Each caster of our robotic mower has two pairs of 608 bearings: one in the swivel, one in the wheel. This part holds the inner rings of a pair apart, and one design must serve both places.

Along the bearing axis, from the outer face of the first bearing, the rings occupy 0 to 7 and 25 to 32 mm. The inner rings are 8 mm inside and 12.5 mm outside. The housing between them has an 18.9 mm bore, and its two shoulders are only 17.8 mm apart. The outer rings must not be forced against those shoulders.

The shafts are 7.95 mm in the swivel and 7.99 mm in the wheel. The wheel's nut clamps the stack with about 1 kN. Some damp gets in. Yearly need: 160.

The length does the work here: 32 − 2 × 7 = 18 mm. The housing shoulders are 17.8 mm apart, so each outer ring stays about 0.1 mm clear and the spacer alone sets the pair.

A plain ring, turned from 6061 aluminium, is enough. Turning cuts both end faces square to the bore, so the inner rings aren't tilted when clamped.

The outside is 12 mm, just under the inner ring's 12.5 mm, so it can't rub on the seal or outer ring. The bore is 8.2 mm and passes over either shaft without locating on it. With 0.3 mm chamfers on the outer edges, the end face has 49 mm². The 1 kN clamp therefore gives about 20 MPa, far below the alloy's yield.

The model, in CadQuery:

```python
"""Long spacer."""

import cadquery as cq

CASTER_BEARING = (8, 22, 7, 12.5)
CASTER_W = 32
SPACER_D = 12
SPACER_BORE = 8.2

length = CASTER_W - 2 * CASTER_BEARING[2]

result = (
    cq.Workplane("XY")
    .circle(SPACER_D / 2)
    .extrude(length)
    .faces("<Z or >Z")
    .edges()
    .chamfer(0.3)
    .faces("<Z")
    .workplane()
    .hole(SPACER_BORE)
)
```
